- The moving jaw of a surgical clip: it presses a 1.3 mm lead against a driven wheel and is opened with one gloved finger.
- Datum: the lead's axis at wheel height; x toward the hinge, y away from this jaw, z up.
- Free wheel: 5.2 mm across, hub 4.2 mm long, axis along x at y = −2.75; its pin is 1.78 mm in front and 1.48 mm behind, from x = −3.6 to 4.
- Hinge pin: 1.5 mm, upright at x = 6.6, y = 0, fixed in the other jaw, whose eye of 1.85 mm radius fills z = −5 to −1. Opening: 24°, then a firm stop.
- Spring on the hinge above that eye, up to z = 3: 16 N mm when open. Finger force at most 3 N.
- The other jaw's backstops reach 2.2 mm across the joint at z = ±3.5, from x = 0.85.
- Guide outlet at z = −27.2, at most 5.5 mm thick with both jaws.
- The lead must stay visible. Wet. Yearly need: 1,500.

One finger has to beat 16 N mm with less than 3 N, so the tail needs a lever of over 5.3 mm. The rear rib of the finger pad lies 6.3 mm behind the hinge, which gives 2.5 N. The pad swells outward to 7.9 mm and is cored from inside to keep its wall even.

Two lugs, each 1.2 mm thick, sit above and below the other jaw's eye and turn on the pin in 1.6 mm holes. The tail's inner face is cut back at an angle, so its heel meets the other jaw at 24° and stops the swing. Pockets take the backstops and the spring's leg.

Polycarbonate keeps the lead in sight. With no arm socket to form, a polished two-plate mould is enough; the pin holes are drilled. The inner face recedes to 0.21 mm at the nose, so the lead alone takes the pinch.

The model, in CadQuery:

```python
"""Idler half."""

import math
import cadquery as cq

DRAFT = 1
SPLIT, JAW_GAP = 0.05, 0.21
HEAD_FRONT = [(-3.9, -3.8, 3, 4.6, 3), (-3.5, -5, 3.9, 5.1, 3.2), (-2.6, -6, 4.45, 5.4, 3.6), (0, -6.5, 4.45, 5.5, 3.7), (4, -6.7, 4.3, 5.5, 3.5)]
IDLER_TAIL = [(7.7, -6.9, 4.15, 6.1, 3.6), (11.4, -5.9, 4.15, 7.3, 4), (13.3, -3.9, 4.15, 7.8, 4), (14.3, -1.6, 3.6, 7.9, 4)]
HEAD_TOP = 4.55
EAR_Y = (3.4, 4.9)
EAR = [(1.1, 3.2), (5.5, 7.8), (10.2, 9.8), (13.5, 8.3), (14.6, 4.6), (14.2, 2.2)]
DIMPLE_AT, DIMPLE_D, DIMPLE_DEPTH = (10, 7.3), 1.3, 0.2  # in each ear
GRIP_RIBS = [((8.1, -4.7), (10.1, -1.1), (9.7, 2.3)), ((9.8, -4.3), (11.5, -0.9), (11.1, 2.3)), ((11.4, -3.7), (12.9, -0.6), (12.5, 2.3))]
GRIP_RIB_WIDTH = 0.85
GUIDE_EXIT, GUIDE_NECK, GUIDE_D, GUIDE_TIP_D, TRACK_D, TRACK_LEAD_IN = -27.2, -8.2, 5, 3.5, 1.6, 0.25
GUIDE_BLEND = [(-10, 2, 1.7), (-8.8, 2.5, 2), (-7.8, 2.95, 2.25), (-7.1, 3.6, 2.45), (-6.6, 4.5, 2.6), (-6.2, 5.6, 2.7)]  # z, rear edge, half width
HEAD_FACE, PIN_RECESS_D, HINGE_RECESS_D = -3.8, 2.5, 2.3
WHEEL_Y = 2.75
WHEEL_WINDOW = 5.85
HUB_LENGTH = 4.2
AXLE_X = -3.6
AXLE_LENGTH = 7.6
AXLE_BORE = 1.55
JOURNAL_BORE = 1.85
HINGE_X = 6.6
HINGE_D = 1.5
KNUCKLE_R = 1.85
CLIP_OPEN = 24
LUG_Z = ((-6.35, -5.15), (3.15, 4.35))
BACKSTOP_Z, BACKSTOP_THICKNESS, BACKSTOP_X, BACKSTOP_REACH = 3.5, 1.1, TRACK_D / 2 + 0.05, 2.2  # a lead laid against them lies in the track
SPRING_WIRE = 0.5
SPRING_R = 1.1
SPRING_LEG = 3
SPRING_Z = -0.7


def arch(x, y0, y1, base, crown, n, rake):
    """Half a section across X, from y0 to y1 at base. n = 2 is an ellipse, 4 is boxy. Its sides and its plane lean for draft."""
    y, half, high = (y0 + y1) / 2, (y1 - y0) / 2, crown - base
    lean = math.tan(math.radians(1.5 * DRAFT)) * abs(high)
    turns = [k * math.pi / 400 for k in range(401)]
    rise = [math.sin(t) ** (2 / n) if 0 < k < 400 else 0 for k, t in enumerate(turns)]
    fine = [cq.Vector(x + rake * abs(high) * r, y + (half - lean * r) * math.copysign(abs(math.cos(t)) ** (2 / n), math.cos(t)), base + high * r)
            for t, r in zip(turns, rise)]
    run = [0]
    for a, b in zip(fine, fine[1:]):
        run.append(run[-1] + (b - a).Length)
    points = [fine[0]]
    for k in range(1, 14):
        s = run[-1] * k / 14
        i = sum(d <= s for d in run) - 1
        points.append(fine[i] + (fine[i + 1] - fine[i]) * ((s - run[i]) / (run[i + 1] - run[i])))
    points.append(fine[-1])
    ways = [cq.Vector(way * rake * abs(high), -lean, way * high).normalized() * (run[-1] / 14) for way in (1, -1)]
    curve = cq.Edge.makeSpline(points, tangents=ways, parameters=list(range(15)), scale=False)
    return cq.Wire.assembleEdges([curve, cq.Edge.makeLine(points[-1], points[0])])


def even(rows, count):
    """Rows at even steps, on curves that pass through the given ones and never overshoot them."""
    steps = [math.hypot(b[0] - a[0], max(abs(v - u) for u, v in zip(a[1:], b[1:]))) for a, b in zip(rows, rows[1:])]
    rates = [[(v - u) / h for u, v in zip(a, b)] for a, b, h in zip(rows, rows[1:], steps)]
    slopes = [rates[0], *([2 * p * q / (p + q) if p * q > 0 else 0 for p, q in zip(a, b)] for a, b in zip(rates, rates[1:])), rates[-1]]
    out = []
    for i in range(count):
        s, k = i * sum(steps) / (count - 1), 0
        while k < len(steps) - 1 and s > steps[k]:
            s, k = s - steps[k], k + 1
        t, h = s / steps[k], steps[k]
        out.append([(1 + 2 * t) * (1 - t) ** 2 * a + t * (1 - t) ** 2 * h * p + t * t * (3 - 2 * t) * b + t * t * (t - 1) * h * q
                    for a, b, p, q in zip(rows[k], rows[k + 1], slopes[k], slopes[k + 1])])
    return out


def half_body(rows):
    """A smooth solid through rows of (x, y0, y1, base, crown, n), with draft on its end faces."""
    rake, last = math.tan(math.radians(2 * DRAFT)), len(rows) - 1
    solid = cq.Solid.makeLoft([arch(*row, rake * (1 - 2 * k / last)) for k, row in enumerate(rows)])
    return cq.Workplane(obj=solid.moved(cq.Location(cq.Plane.named("XZ"))))


def turned(outline):
    """A solid of revolution about Z from points (radius, z)."""
    return cq.Workplane("XZ").polyline(outline).close().revolve(360, (0, 0, 0), (0, 1, 0))


def prism(plane, outline, amount, taper=0):
    """An outline drawn out along the plane's z, narrowing by the taper angle."""
    base = plane.polyline(outline).close()
    if not taper:
        return base.extrude(amount)
    points = [cq.Vector(*p) for p in outline]
    hand = math.copysign(1, sum(a.cross(b).z for a, b in zip(points, points[1:] + points[:1])))
    normals = [cq.Vector(0, 0, hand).cross(b - a).normalized() for a, b in zip(points, points[1:] + points[:1])]
    inset = amount * math.tan(math.radians(taper))
    far = [p + (m + n) * (inset / (1 + m.dot(n))) for p, m, n in zip(points, normals[-1:] + normals, normals)]
    return base.workplane(offset=amount).polyline(far).close().loft(ruled=True)


def along_x(piece, x):
    """Lays a turned piece's z along x, on the wheel's axis."""
    return piece.rotate((0, 0, 0), (0, 1, 0), 90).translate((x, -WHEEL_Y, 0))


def drill_hole(d, depth):
    """The room of a drilled hole, from the origin along z, with the drill's point."""
    return turned([(0, -1), (d / 2, -1), (d / 2, depth), (0, depth + 0.3 * d)])


def guide():
    neck, tip = (GUIDE_D / 2, GUIDE_NECK), (GUIDE_TIP_D / 2, GUIDE_EXIT)
    flare = (GUIDE_D / 2 + 0.8, GUIDE_NECK + 2.6)
    return (
        cq.Workplane("YZ")
        .moveTo(*flare)
        .lineTo(0, GUIDE_NECK + 4)
        .lineTo(0, GUIDE_EXIT)
        .lineTo(*tip)
        .lineTo(*neck)
        .tangentArcPoint(flare, relative=False)
        .close()
        .revolve(360, (0, 0, 0), (0, 1, 0))
    )


def guide_blend():
    """Runs the guide's back into the head's underside."""
    front = GUIDE_BLEND[0][1]
    sections = [cq.Workplane("XY", origin=((rear - front) / 2, 0, z)).ellipse((rear + front) / 2, half).val()
                for z, rear, half in GUIDE_BLEND]
    return cq.Workplane(obj=cq.Solid.makeLoft(sections))


def ear():
    sections = []
    for y, inset in ((-0.4, 0), (EAR_Y[1], 0.2)):
        points = [cq.Vector(*p) + (cq.Vector(9, 4) - cq.Vector(*p)).normalized() * inset for p in EAR]
        sections.append(cq.Workplane("XZ", origin=(0, -y, 0)).spline(points).lineTo(8, 1 + inset).close().val())
    dimple = cq.Solid.makeCone(
        DIMPLE_D / 2 - DIMPLE_DEPTH, DIMPLE_D / 2 + DIMPLE_DEPTH, 2 * DIMPLE_DEPTH,
        cq.Vector(DIMPLE_AT[0], DIMPLE_DEPTH - EAR_Y[1], DIMPLE_AT[1]), cq.Vector(0, -1, 0),
    )
    return (
        cq.Workplane(obj=cq.Solid.makeLoft(sections, True))
        .faces("<Y")
        .edges(cq.selectors.LengthNthSelector(-1))
        .fillet(0.5)
        .cut(cq.Workplane(obj=dimple))
    )


def head_outside():
    """Body, ear, whole guide and finger ribs, with the wheel's window."""
    body = half_body([(x, z0, z1, -0.5, wide, n) for x, z0, z1, wide, n in even(HEAD_FRONT + IDLER_TAIL, 26)])
    rib_room = body.translate((0, -0.35, 0))
    outside = body.union(guide()).union(ear())
    for start, middle, end in GRIP_RIBS:
        rib = (
            cq.Workplane("XZ", origin=(0, -3, 0))
            .moveTo(*start)
            .threePointArc(middle, end)
            .offset2D(GRIP_RIB_WIDTH / 2)
            .extrude(6, taper=2 * DRAFT)
        )
        outside = outside.union(rib.intersect(rib_room))
    window = (
        cq.Workplane("XZ", origin=(0, 1, 0))
        .placeSketch(cq.Sketch().rect(HUB_LENGTH + 0.2, WHEEL_WINDOW).vertices().fillet(0.4))
        .extrude(8, taper=-0.6 * DRAFT)
    )
    return outside.union(guide_blend()).cut(window)


def hinge_pocket(radius, z0, z1):
    """Room about the hinge, open to the inner face."""
    return cq.Workplane("XY", origin=(HINGE_X, 1, z0)).slot2D(2 + 2 * radius, 2 * radius, 90).extrude(z1 - z0)


def swung(x, y):
    """A point of the idler half, given about the hinge as it lies with the clip open."""
    c, s = math.cos(math.radians(CLIP_OPEN)), math.sin(math.radians(CLIP_OPEN))
    return HINGE_X + x * c + y * s, y * c - x * s


def jaw_face(x):
    """The y of a half's inner face ahead of the hinge."""
    front = HEAD_FRONT[0][0]
    return -(JAW_GAP + (SPLIT - JAW_GAP) * (x - front) / (HINGE_X - front))


def level(z):
    return cq.Workplane("XY", origin=(0, 0, z))


def head_inside():
    """All that the mould's core takes from a half: inner face, track, forceps notch and the room for hinge and spring."""
    clear, seat = KNUCKLE_R + 0.25, SPRING_R + SPRING_WIRE / 2
    room = prism(level(-50), [(-40, -JAW_GAP), (HEAD_FRONT[0][0], -JAW_GAP), (HINGE_X, -SPLIT), (40, -SPLIT), (40, 30), (-40, 30)], 100)
    room = room.union(prism(cq.Workplane("YZ", origin=(-40, 0, 0)), [(1, HEAD_TOP - 0.03), (-EAR_Y[0], HEAD_TOP + 0.1), (-EAR_Y[0], 50), (1, 50)], 80))
    r = TRACK_D / 2
    track = turned([(0, GUIDE_EXIT - 2), (r, GUIDE_EXIT - 2), (r, -3.9), (r + 0.3, -2.7), (r + 0.3, 2.7), (r + 0.1, 3.2), (r + 0.55, HEAD_TOP + 0.3), (0, HEAD_TOP + 0.3)])
    room = room.union(track.rotate((0, 0, 0), (0, 0, 1), 90))
    mouth, face = r + TRACK_LEAD_IN, jaw_face(0)  # the track's edges are chamfered, and centre the lead as the clip shuts
    room = room.union(prism(level(GUIDE_EXIT - 2), [(mouth + 0.2, face + 0.2), (mouth - 0.5, face - 0.5), (0.5 - mouth, face - 0.5), (-mouth - 0.2, face + 0.2)], 2 - GUIDE_EXIT - 2.7))
    room = room.union(prism(cq.Workplane("XZ", origin=(0, 0.5, 0)), [(-5, -5.9), (-0.3, -7.1), (-0.3, -8.9), (-5, -10.6)], 1.1, 5))
    room = room.union(hinge_pocket(clear, LUG_Z[0][1], LUG_Z[1][0]))
    heel = swung(4.3, SPLIT)  # meets the drive half when the clip is open
    room = room.union(prism(level(-9), [swung(0, SPLIT), heel, (heel[0] + 0.6, -EAR_Y[0] + 0.1), (20, -EAR_Y[0] + 0.1), (20, 1), (HINGE_X, 1)], 14))
    room = room.union(prism(level(SPRING_Z - 0.5), [swung(0, -seat), swung(SPRING_LEG + 0.3, -seat), (swung(SPRING_LEG + 0.3, -seat)[0], 0), (HINGE_X, 0)], 1))
    front, floor = BACKSTOP_X - 0.15, -BACKSTOP_REACH - 0.35
    for low, high in ((2.5, HEAD_TOP + 0.3), (-BACKSTOP_Z - BACKSTOP_THICKNESS / 2 - 0.15, -2.5)):  # room for the backstops
        room = room.union(prism(level(low), [(front, 1), (front, floor), (2.8, floor), (3.7, 0), (3.7, 1)], high - low))
    # cores out the finger pad
    hollow = prism(cq.Workplane("XZ"), [(8.9, -4.3), (10.8, -3.7), (13, -1.2), (13, 2.6), (11.4, 2.6), (11.4, -1.3), (8.9, -1.9)], 7, DRAFT)
    inner_side = cq.Workplane(cq.Plane((8.9, -4.3, 0), (0, 0, 1), (0.36, 1, 0))).rect(40, 40).extrude(20)
    return room.union(hollow.intersect(inner_side))


def head_knuckles():
    """What stands out of a half's inner face: hinge eyes."""
    root = 0.9
    x = math.sqrt(KNUCKLE_R ** 2 - root ** 2)
    eyes = cq.Workplane("XY")
    for z0, z1 in LUG_Z:
        eyes = eyes.union(
            cq.Workplane("XY", origin=(HINGE_X, 0, z0))
            .moveTo(KNUCKLE_R, 0)
            .threePointArc((0, KNUCKLE_R), (-KNUCKLE_R, 0))
            .lineTo(-KNUCKLE_R, -root)
            .lineTo(-x, -root)
            .threePointArc((0, -KNUCKLE_R), (x, -root))
            .lineTo(KNUCKLE_R, -root)
            .close()
            .extrude(z1 - z0)
        )
    return eyes


half = head_outside().cut(head_inside()).union(head_knuckles())

# recess and front bearing of the wheel's pin
r, recess = JOURNAL_BORE / 2, PIN_RECESS_D / 2
half = half.cut(along_x(turned([(0, -1), (recess, -1), (recess, 0), (r, recess - r), (r, 2), (0, 2)]), HEAD_FACE))
half = half.cut(along_x(drill_hole(AXLE_BORE, AXLE_LENGTH), AXLE_X))

# the pin's grooves grip the drive half; the idler half runs on its ends
half = half.cut(cq.Workplane("XY", origin=(HINGE_X, 0, -8)).circle(HINGE_D / 2 + 0.05).extrude(16))
hinge_recess = cq.Solid.makeCone(
    0, HINGE_RECESS_D / 2 + 0.4, HINGE_RECESS_D / 2 + 0.4,
    cq.Vector(HINGE_X, 0, LUG_Z[1][1] - HINGE_RECESS_D / 2), cq.Vector(0, 0, 1),
)
half = half.cut(cq.Workplane(obj=hinge_recess))

result = half
```
